An industrial robot has a cast connector box at its rear. The tool's cable and two air lines need a place beside it where they can be plugged in from behind.

- Heights are from the robot's underside, distances outward from the box's flat side wall, the left one seen from behind.
- The wall has two M6 threads, 45 mm ahead of the box's rear edge, at heights of 32 and 125 mm.
- All connectors face rearward, about level with the box's rear edge.
- Heavy-duty socket: centre 52 mm out, 78 mm high; opening 35 wide by 52 high; four M4 screws, 32 by 70 mm apart, which pass through into a shell behind.
- Two air unions with M16 threads and nuts: 109 mm out at 52 mm high, and 137 mm out at 85 mm high.
- A spare M4 screw is kept in a thread in the part, 173 mm out at 122 mm high.
- A person may pull any plug rearward with 150 N.
- Indoors, dust and splashes.
- 1,500 a year.

The connectors face rearward and the threads sit in a side wall, so the part is an angle. One bend in 3 mm mild steel does it, laser cut with all openings in the flat, then painted. No tooling is needed.

One leg lies 55 mm along the box and takes the two M6 screws. The other stands 187 mm out from the wall and is 128 mm high, which leaves metal round the socket and both unions. The bend has a 3 mm inner radius.

The weakest section runs through the socket's opening and its inner pair of screw holes, where 128 − 52 − 9 = 67 mm of height remain. A pull of 150 N on the outer union acts 101 mm away: 15,150 / (67 × 3² / 6) = 151 MPa, under the 235 MPa yield.

The holes are 4.5 mm for the M4 screws and 16.4 mm for the unions. An M4 thread sits near the upper outer corner.

The two outer corners are rounded to a 10 mm radius in the laser cut. They stand 187 mm out, where people reach for the plugs, and square ones could cut a hand or a shin.

The model, in CadQuery:

```python
"""Bulkhead, drawn where it sits on the robot: x forward, y to the left, z up from the robot's underside.

The box's side wall lies at y = 103 and its rear edge at x = -405."""

import cadquery as cq

CLEARANCE = {3: 3.4, 4: 4.5, 5: 5.5, 6: 6.6, 8: 9, 10: 11, 12: 13.5, 16: 17.5, 20: 22}

BOX_HALF = 103
TOOL_SOCKET = (-155, 78)
SOCKET_CUTOUT = (35, 52)
SOCKET_HOLES = (32, 70)
UNION = 16
BULKHEAD_SHEET, BULKHEAD_X, BULKHEAD_Z = 3, -402, (12, 140)
BULKHEAD_END = 290
BULKHEAD_CORNER = 10        # radius of the two outer corners, where people reach for the plugs
BULKHEAD = cq.Plane((BULKHEAD_X, 0, 0), (0, -1, 0), (-1, 0, 0))      # seen from behind the robot: u to the right, v up
BULKHEAD_SCREWS = [(BULKHEAD_X + 42, 32), (BULKHEAD_X + 42, 125)]
TOOL_AIR = [(-240, 85), (-212, 52)]
SPARE_SCREW = (-276, 122)

inner_x, inner_y = BULKHEAD_X + BULKHEAD_SHEET, BOX_HALF + BULKHEAD_SHEET
middle_z = sum(BULKHEAD_Z) / 2

# Bent sheet; the bends have an inner radius of one thickness.
bulkhead = (
    cq.Workplane("XY", origin=(0, 0, BULKHEAD_Z[0]))
    .polyline([
        (BULKHEAD_X + 55, BOX_HALF),
        (BULKHEAD_X + 55, inner_y),
        (inner_x, inner_y),
        (inner_x, BULKHEAD_END),
        (BULKHEAD_X, BULKHEAD_END),
        (BULKHEAD_X, BOX_HALF),
    ])
    .close()
    .extrude(BULKHEAD_Z[1] - BULKHEAD_Z[0])
    .edges(cq.selectors.NearestToPointSelector((inner_x, inner_y, middle_z)))
    .fillet(BULKHEAD_SHEET)
    .edges(cq.selectors.NearestToPointSelector((BULKHEAD_X, BOX_HALF, middle_z)))
    .fillet(2 * BULKHEAD_SHEET)
    .edges("|X and >Y")
    .fillet(BULKHEAD_CORNER)
)

socket_cutout = (
    cq.Workplane(BULKHEAD)
    .center(*TOOL_SOCKET)
    .rect(*SOCKET_CUTOUT)
    .extrude(-BULKHEAD_SHEET)
    .edges("|X")
    .fillet(2)
)
bulkhead = bulkhead.cut(socket_cutout)

# Screws into the box's side wall
bulkhead = (
    bulkhead.copyWorkplane(cq.Workplane("XZ", origin=(0, inner_y, 0)))
    .pushPoints(BULKHEAD_SCREWS)
    .circle(CLEARANCE[6] / 2)
    .cutBlind(BULKHEAD_SHEET)
)

# Back shell screws, air unions and the spare screw's thread
bulkhead = (
    bulkhead.copyWorkplane(cq.Workplane(BULKHEAD))
    .pushPoints(TOOL_AIR)
    .circle((UNION + 0.4) / 2)
    .cutBlind(-BULKHEAD_SHEET)
    .pushPoints([SPARE_SCREW])
    .circle(4 / 2)
    .cutBlind(-BULKHEAD_SHEET)
    .center(*TOOL_SOCKET)
    .rarray(*SOCKET_HOLES, 2, 2)
    .circle(CLEARANCE[4] / 2)
    .cutBlind(-BULKHEAD_SHEET)
)

result = bulkhead
```
